- Closes a service well in the saddle of a robot's shoulder casting. With the arm above taken out, technicians lift it to reach the joint's bolts.
- Datum: the flat seat in the well, Z up. The well is 117.5 mm in diameter, the opening in its floor 94 mm. Four M3 threads lie on a 104 mm circle at 45°.
- The saddle's surface round it is curved: 28 mm above the seat in the middle, 8 mm at 54 mm fore and aft, 35 to 38 mm at 55 mm to either side. An arm swings above, so nothing may stand higher.
- Must keep out coolant jets (IP65), between 5 and 40 °C, after many removals.
- Carries no load beyond its seal and a leaning hand.
- Needed: 300 a year.

A curved lid that is removed for service and must seal the same way each time suits a moulding: PC-ABS, 2.5 mm thick, painted. Fore and aft, where the top slopes down, it thickens gradually to about 3.3 mm. Its top continues the saddle's surface, so the arm clears it as it clears the casting.

The rim is 115.5 mm across, which leaves 1 mm all round in the well. It stops 2 mm above the seat. A foam strip 3 mm thick when free fills that seam and is squeezed by a third.

The squeeze mustn't depend on how hard someone tightens the screws. So the four 10 mm bosses end in 6.4 mm feet that stand on the seat and stop the cover at the right height. Each boss keeps 3 mm of plastic under its screw head, and an M3×8 screw then has 5 mm in the metal. The heads sit deep in drafted pockets, below the surface. The strip doesn't seal these: the screw holes come out inside it, and coolant that stands in a pocket would run past the head into the arm. So each screw is set in a sealing compound that doesn't attack PC-ABS, under its head as well as in the thread, and afresh after every removal. The side wall has 0.75° of draft to leave the mould.

The model, in FreeCAD:

```python
"""Saddle cover. Z is up, but counts from the shoulder's bend axis: the seat in the well lies at Z = -160."""

import math
import FreeCAD as App
import Part
from FreeCAD import Vector

LEAN = math.tan(math.radians(1.5))
COVER_WALL = 2.5
SADDLE_SEAM = 2
FORK_CROWN = 77
FORK_THROAT = ((0, 0, -76, -132, 2.4), (28, 0.7, -77, -137, 2.4), (54, 1.6, -80, -152, 2.3), (78, 3.4, -84, -178, 2.2), (104, 8, -90, -214, 2))
THICK_INNER = 99.5
THIN_INNER = -91
SADDLE_COVER = 115.5
SADDLE_FLOOR = -160
SCREW_COUNT = 4
SCREW_CIRCLE = 104
SCREW_CLEAR = 3.4
SCREW_HEAD = 5.5


def spline(points, first, last):
    """A cubic spline through points at parameters 0, 1, 2..., with the given derivatives at its ends."""
    n = len(points) - 1
    slopes, ratios = [first], [0]
    for i in range(1, n):
        ratio = 1 / (4 - ratios[-1])
        slopes.append(((points[i + 1] - points[i - 1]) * 3 - slopes[-1]) * ratio)
        ratios.append(ratio)
    slopes.append(last)
    for i in range(n - 1, 0, -1):
        slopes[i] = slopes[i] - slopes[i + 1] * ratios[i]

    poles = [points[0], points[0] + first * (1 / 3)]
    for i in range(1, n):
        poles.append((points[i] + slopes[i] * (1 / 3)) * 2 - (points[i + 1] - slopes[i + 1] * (1 / 3)))
    poles += [points[n] - last * (1 / 3), points[n]]

    curve = Part.BSplineCurve()
    curve.buildFromPolesMultsKnots(poles, [4] + [1] * (n - 1) + [4], [float(i) for i in range(n + 1)], False, 3)
    return curve.toShape()


def throat(wall=0):
    """The gap between a fork's cheeks, or with wall the gap and the walls round it. It widens both ways from the parting."""
    wires, top = [], FORK_CROWN + 30
    for y, flare, knee, floor, n in [(-r[0], *r[1:]) for r in FORK_THROAT[:0:-1]] + list(FORK_THROAT):
        left, right = THIN_INNER - flare - wall, THICK_INNER + flare + wall
        low = floor - wall * (1 + (knee - floor) * abs(y) / 5000)
        mid, half = (left + right) / 2, (right - left) / 2
        spots = [Vector(mid + half * c, y, knee + (low - knee) * math.sqrt(1 - abs(c) ** n))
                 for c in (-1, -0.97, -0.87, -0.68, -0.38, 0, 0.38, 0.68, 0.87, 0.97, 1)]
        drop = knee - spots[1].z
        bow = spline(spots, Vector(0, 0, -drop), Vector(0, 0, drop))
        sides = Part.makePolygon([Vector(right, y, knee), Vector(right, y, top), Vector(left, y, top), Vector(left, y, knee)])
        wires.append(Part.Wire([bow] + sides.Edges))
    return Part.makeLoft(wires, True, False, False, 8)


def polar(r, angle):
    return r * math.cos(math.radians(angle)), r * math.sin(math.radians(angle))


COVER_GRIP = 3
BOSS = 10
BOSS_FOOT = 6.4


def drafted(base, d, height, lean=LEAN / 2):
    return Part.makeCone(d / 2, d / 2 + lean * height, height, base)


def screw_pocket(seat):
    """For each screw: its hole, and the drafted counterbore for its head."""
    hole = Part.makeCylinder(SCREW_CLEAR / 2, COVER_GRIP, seat)
    head = drafted(seat + Vector(0, 0, COVER_GRIP), SCREW_HEAD + 0.5, 70)
    return hole.fuse(head)


SADDLE_SEATS = [Vector(*polar(SCREW_CIRCLE / 2, 45 + 360 * k / SCREW_COUNT), SADDLE_FLOOR) for k in range(SCREW_COUNT)]

rim = Vector(0, 0, SADDLE_FLOOR + SADDLE_SEAM)
outside = drafted(rim, SADDLE_COVER, 55, -LEAN / 2).cut(throat())

# The room under the skin, less the screw bosses
inside = drafted(rim, SADDLE_COVER - 2 * COVER_WALL, 55, -LEAN / 2).cut(throat(COVER_WALL))
for seat in SADDLE_SEATS:
    inside = inside.cut(drafted(seat, BOSS, 70))

# Under the bosses that reach below the rim
feet = [drafted(seat, BOSS_FOOT, SADDLE_SEAM) for seat in SADDLE_SEATS]

cover = outside.multiFuse(feet).cut(inside)
for seat in SADDLE_SEATS:
    cover = cover.cut(screw_pocket(seat))

result = cover
Part.show(result)
```
